Two of these rails, one a side, form the level part of a low conveyor's frame; that makes 300 a year. One part should serve both sides.

Each rail is held between two frame plates whose butting steps stand 814 mm apart. From each step a tongue reaches 70 mm into the rail: 43.6 mm high, 12.5 mm thick, with 2 mm chamfers on its outer corners. The rail's outer face must lie flush with the plates, 2 mm outside the tongue. Cross members bear on the tongues' inner faces.

Measured from the front step:
- M8 frame screws at 12 and 802 mm, 10 mm above and below the centre line
- a castor's M6 bolt from below at 764 mm, 8.25 mm in from the outer face
- an M6 weld stud inside at 50 mm, and five M4 weld studs underneath for a side cover.

Each side carries 305 N spread over 1,077 mm between wheels, plus up to 800 N of endwise belt pull. Dry, dusty workshop.

A channel folded from 2 mm stainless 304 takes the tongues inside and accepts the weld studs. It is 48 mm high outside and 44 mm inside, so a tongue has 0.2 mm of play above and below. The square-cut ends butt on the plates' steps, so the belt's pull goes in as compression and not through the screws.

The load bends each side with 305 × 1.077 / 8 = 41 N·m. With a section modulus of about 1,710 mm³ that is 24 MPa. On average, the belt's pull adds 800 N / 139 mm², about 6 MPa.

The flanges are 14 mm deep and end 0.5 mm short of the tongue's inner face. Cross members therefore seat on the milled plates, not on sheet edges.

The castor hole goes through both flanges, so the rail can be turned over for the other side. The M4 studs stand on the lower flange only, so they are welded on once a rail has its side. The castor hole's edge lies only 1 mm from the bend, so this hole is drilled after folding. The four 9 mm screw holes are laser-cut.

The model, in CadQuery:

```python
"""Flat side rail. The model's x = 0 is at mid-length, so the front step lies at x = -407.

The constants ending in _X count from a point 28 mm before that step.
"""

import cadquery as cq

CLEAR = {3: 3.4, 4: 4.5, 5: 5.5, 6: 6.6, 8: 9}
SHEET = 1.5  # thickness of the conveyor's side wall, which lies against the rail's outer face
WALL_Y, PLATE_IN = 276, 260
PLATE_OUT = WALL_Y - SHEET
PLATE_T = PLATE_OUT - PLATE_IN
MEMBER_X, MEMBER_PITCH = (40, 830), 20
RAIL_H, RAIL_END = 48, 12
RAIL_T, RAIL_FLANGE = 2, 14
RAIL_X = (MEMBER_X[0] - RAIL_END, MEMBER_X[1] + RAIL_END)
TONGUE_T = PLATE_T - RAIL_T
TONGUE_Y = PLATE_IN + TONGUE_T / 2
TAIL_CASTOR_X = 792


def channel(length, height, width, t):
    """A folded channel along x, with its outer face at z = 0 and its flanges hanging down."""
    outer = (
        cq.Workplane("XY", origin=(0, 0, -width))
        .box(length, height, width, centered=(True, True, False))
        .edges("|X and >Z")
        .fillet(2 * t)
    )
    inner = (
        cq.Workplane("XY", origin=(0, 0, -width))
        .box(length, height - 2 * t, width - t, centered=(True, True, False))
        .edges("|X and >Z")
        .fillet(t)
    )
    return outer.cut(inner)


ends = RAIL_X
castor = TAIL_CASTOR_X

length = ends[1] - ends[0]
rail = (
    channel(length, RAIL_H, RAIL_FLANGE, RAIL_T)
    .copyWorkplane(cq.Workplane("XY"))
    .rarray(length - 2 * RAIL_END, MEMBER_PITCH, 2, 2)
    .hole(CLEAR[8])
    .copyWorkplane(cq.Workplane("XZ", origin=(0, -RAIL_H / 2, 0)))
    .pushPoints([(castor - sum(ends) / 2, TONGUE_Y - PLATE_OUT)])
    .hole(CLEAR[6])
)

result = rail
```
